Gears in a robot's elbow run in a grease-filled drum, and the hollow in front of it carries cables and must stay dry. The drum's open end needs a wall that a drive tube passes through. Its front face has a mouth 168 mm across, a shallow recess 194 mm across, and six M5 threads 9.5 mm deep on a 182 mm circle. The tube's ground land is 85 mm in diameter and turns at up to 1,657 rpm on the recess's axis; a bought lip seal, 85 x 110 x 12 mm, runs on it. No outside load acts. The product uses one, so 300 a year.

At π × 0.085 × 1,657/60 = 7.4 m/s the lip is fast, so running true matters more than strength. I turn the disc from an aluminium ring, with the 110 mm seal seat cut concentric to the rim. The rim is 193.9 mm, only 0.1 mm smaller than the recess, which limits the eccentricity from the fit to 0.05 mm. Aluminium also carries heat away from the lip better than steel.

The flange is 6 mm thick. Its screws stand near the middle of the 13 mm land round the mouth, so they press the joint evenly.

Round the seal the disc thickens to 15 mm: 12 for the seal and a 3 mm shoulder behind it. That hub is 130 mm across, a 10 mm wall that supports the press fit and leaves the screw heads free.

The part in CadQuery (millimetres):

```python
"""Seal disc of the elbow's gear drum. z runs forward along the drive tube's axis; the disc's rear face, which lies on the recess's floor, is at z = 319."""

import cadquery as cq

CLEAR = {3: 3.4, 4: 4.5, 5: 5.5, 6: 6.6, 8: 9, 10: 11, 12: 13.5, 16: 17.5}
EDGE = 0.5

DRUM_FACE = 319
DISC_D, DISC_CIRCLE, DISC_SCREWS, TUBE_SEAL = 194, 182, 6, (85, 110, 12)

DISC_FLANGE = 6


def at(z):
    return cq.Workplane("XY", origin=(0, 0, z))


def make_j4_seal_disc():
    flange = at(DRUM_FACE).circle((DISC_D - 0.1) / 2).extrude(DISC_FLANGE).edges("%CIRCLE").chamfer(EDGE)
    collar = at(DRUM_FACE).circle(130 / 2).extrude(15)
    bore = at(DRUM_FACE).circle(92 / 2).extrude(3)
    seal_seat = at(DRUM_FACE + 3).circle(TUBE_SEAL[1] / 2).extrude(12)
    # the screws sit astride the x axis
    holes = (
        at(DRUM_FACE)
        .polarArray(DISC_CIRCLE / 2, 180 / DISC_SCREWS, 360, DISC_SCREWS)
        .circle(CLEAR[5] / 2)
        .extrude(DISC_FLANGE)
    )

    disc = flange.union(collar).cut(bore).cut(seal_seat)
    disc = disc.faces(">Z").edges().chamfer(EDGE)
    # both ends of the narrow bore
    disc = disc.edges("%CIRCLE").edges(cq.selectors.RadiusNthSelector(0)).chamfer(EDGE)
    return disc.cut(holes)


result = make_j4_seal_disc()
```
